- Job: the sprung side of a camera suspension on a drone. The three-axis gimbal is screwed under it.
- Positions from the pan axis, nose toward −y.
- It hangs from four rubber balls at (±48, −30) and (±36, 30), with 8 mm necks made for 2 mm sheet. An M3 safety screw hangs through each ball, with a 12 mm washer below the plate.
- Pan joint below: three M2.5 screws from above on a 30 mm circle, one of them toward the nose.
- Leads pass down the axis, through a 22 mm bore in the ring beneath.
- Load: under 0.7 kg, at about 12 g in a hard landing.
- Must not flex visibly under the camera's own movements.
- 80 a year, outdoors.

Everything under this plate moves with the camera, so it should be stiff between the pan joint and the four balls. A plain rectangle, 116 x 80 mm with 5 mm corners, ties all of them together.

The necks of the balls set the thickness at 2 mm. The sheet is 5052, laser-cut, tumbled for the sake of the rubber, and anodised.

Each 8 mm damper hole keeps 6 mm of metal to the edge, and the 12 mm safety washer finds a full seat round it if a ball lets go.

Three slots of 22 x 11 mm and two windows of 22 x 20 mm take out about 8 g. They lie between the load points, and straight webs remain from the middle to every ball.

The joint's screws go through 2.9 mm holes round a 22 mm opening, which matches the bore below, so the leads meet no step.

CAD program (FreeCAD, mm):

```python
"""Lower damper plate."""

import math
import FreeCAD as App
import Part
from FreeCAD import Vector


def polar(r, angle):
    return r * math.cos(math.radians(angle)), r * math.sin(math.radians(angle))


def ring_of(pcd, count, start=0):
    return [polar(pcd / 2, start + 360 * k / count) for k in range(count)]


PLATE_T = 2
CLEAR = {2: 2.4, 2.5: 2.9, 3: 3.4, 4: 4.5, 5: 5.5}
PAN_HUB_TURN = -90
DAMPERS = [(48, -30), (-48, -30), (36, 30), (-36, 30)]
DAMPER_HOLE = 8
DAMPER_PLATE, CABLE_WINDOW = (116, 80), 22
HUB_PCD = 30
UP = Vector(0, 0, 1)


def rounded_rectangle(length, width, r, x=0, y=0):
    """A face centred on (x, y), with corners of radius r."""
    a, b = length / 2, width / 2
    edges = [
        Part.makeLine(Vector(x - a + r, y - b, 0), Vector(x + a - r, y - b, 0)),
        Part.makeCircle(r, Vector(x + a - r, y - b + r, 0), UP, 270, 360),
        Part.makeLine(Vector(x + a, y - b + r, 0), Vector(x + a, y + b - r, 0)),
        Part.makeCircle(r, Vector(x + a - r, y + b - r, 0), UP, 0, 90),
        Part.makeLine(Vector(x + a - r, y + b, 0), Vector(x - a + r, y + b, 0)),
        Part.makeCircle(r, Vector(x - a + r, y + b - r, 0), UP, 90, 180),
        Part.makeLine(Vector(x - a, y + b - r, 0), Vector(x - a, y - b + r, 0)),
        Part.makeCircle(r, Vector(x - a + r, y - b + r, 0), UP, 180, 270),
    ]
    return Part.Face(Part.Wire(edges))


def slot(length, width, x, y):
    """A face with round ends, centred on (x, y), of the given overall length."""
    r = width / 2
    a = length / 2 - r
    edges = [
        Part.makeLine(Vector(x - a, y - r, 0), Vector(x + a, y - r, 0)),
        Part.makeCircle(r, Vector(x + a, y, 0), UP, -90, 90),
        Part.makeLine(Vector(x + a, y + r, 0), Vector(x - a, y + r, 0)),
        Part.makeCircle(r, Vector(x - a, y, 0), UP, 90, 270),
    ]
    return Part.Face(Part.Wire(edges))


def plate(shape, holes, thickness=PLATE_T):
    """A flat piece from its outline and (diameter, places) holes."""
    drills = [
        Part.makeCylinder(d / 2, thickness + 2, Vector(x, y, -1))
        for d, places in holes
        for x, y in places
    ]
    return shape.extrude(Vector(0, 0, thickness)).cut(drills)


PAN_SCREWS = ring_of(HUB_PCD, 3, PAN_HUB_TURN)

openings = [slot(22, 11, x, y) for x, y in [(28, -30), (-28, -30), (0, 30)]]
openings += [rounded_rectangle(22, 20, 6, x, y) for x, y in [(36, -6), (-36, -6)]]
outline = rounded_rectangle(*DAMPER_PLATE, 5).cut(openings)

result = plate(outline, [(DAMPER_HOLE, DAMPERS), (CABLE_WINDOW, [(0, 0)]), (CLEAR[2.5], PAN_SCREWS)])
Part.show(result)
```
